When a server leaves without its expansion card, the card's opening must be closed to fingers but open to cooling air.

- It fits in place of a standard low-profile PCIe bracket: 79.2 mm from tongue end to flange, 18.42 mm wide, tongue 10.19 mm wide, flange 11.43 mm deep.
- Datum: tongue end, bracket's centreline, rear face.
- The tongue enters a slot 10.8 x 1.2 mm in a sheet lying 2.3 to 3.1 mm from its end.
- The flange lies on a tab with an M3 thread, 5.6 mm ahead of the rear face and 8.7 mm to one side of the centreline.
- At least 40% of the face open, no hole over 5 mm.
- Dry indoor air; handled by technicians.
- One per server, 30,000 a year.

The bracket standard fixes the outline, so what is left is the sheet, the grille and the screw. I stamp it from 0.8 mm galvanised steel, which passes the 1.2 mm slot easily, and tumble it because technicians handle the edges.

The grille has 36 square holes of 4.4 mm, in three rows of twelve. They open 697 of 1,459 mm2, or 48% of the face. The webs between them are 1.0 and 1.15 mm and the borders 1.6 mm, all wider than the sheet is thick, so the punches don't tear them.

The screw sits 8.7 mm off the centreline, only 0.5 mm inside the bracket's edge. The flange therefore widens on that side to 4 mm beyond the screw, and a 3.6 mm hole leaves the M3 some play. At the other end the face narrows to the tongue between 8.6 and 4.5 mm from its end, so its shoulders stay 1.4 mm clear of the slotted sheet. The tongue's end is square and has 0.3 mm of play on each side, so the technician steers it into the slot by hand.

The model, in CadQuery:

```python
"""Card blank. A vented PCIe low-profile bracket.

X runs to the rear, Y from the tongue to the flange, Z across toward the screw's side.
The origin is the server's, not the bracket's: the tongue's end lies at y = 6.6,
the centreline at z = 27.8 and the rear face at x = 10.9.
"""

import cadquery as cq

S = 0.8
BRACKET_L, BRACKET_W, TONGUE_W, BRACKET_FLANGE = 79.2, 18.42, 10.19, 11.43  # PCIe low-profile bracket
BRACKET_X, BRACKET_Y, BRACKET_Z, BRACKET_SCREW = 10.5, 85.8, 27.8, (5.3, 36.5)
BRACKET_VENT, BRACKET_PITCH, BRACKET_VENTS_Y = 4.4, (5.55, 5.4), 50.8

tip, front = BRACKET_Y - BRACKET_L, BRACKET_X + S / 2 - BRACKET_FLANGE
inner, outer, top = BRACKET_X - S / 2, BRACKET_X + S / 2, BRACKET_Y + S

# Bent sheet
blank = (
    cq.Workplane("XY", origin=(0, 0, BRACKET_Z - BRACKET_W / 2))
    .moveTo(outer, tip)
    .lineTo(outer, top - 2 * S)
    .tangentArcPoint((outer - 2 * S, top), relative=False)
    .lineTo(front, top)
    .lineTo(front, BRACKET_Y)
    .lineTo(inner - S, BRACKET_Y)
    .tangentArcPoint((inner, BRACKET_Y - S), relative=False)
    .lineTo(inner, tip)
    .close()
    .extrude(BRACKET_W)
)

# Screw tab
tab = cq.Workplane("XY", origin=(front, BRACKET_Y, BRACKET_Z)).box(
    BRACKET_X - 2 - front, S, BRACKET_SCREW[1] + 4 - BRACKET_Z, centered=False
)
blank = blank.union(tab)

# Vents
vents = (
    cq.Workplane("YZ", origin=(inner, BRACKET_VENTS_Y, BRACKET_Z))
    .rarray(*BRACKET_PITCH, 12, 3)
    .rect(BRACKET_VENT, BRACKET_VENT)
    .extrude(S)
)
blank = blank.cut(vents)

# Tongue
for way in (-1, 1):
    near, far = BRACKET_Z + way * TONGUE_W / 2, BRACKET_Z + way * BRACKET_W / 2
    corner = (
        cq.Workplane("YZ", origin=(inner, 0, 0))
        .polyline([(tip, near), (tip + 4.5, near), (tip + 8.6, far), (tip, far)])
        .close()
        .extrude(S)
    )
    blank = blank.cut(corner)

# Screw hole
screw = (
    cq.Workplane("XZ", origin=(BRACKET_SCREW[0], top, BRACKET_SCREW[1]))
    .circle(1.8)
    .extrude(S)
)

result = blank.cut(screw)
```
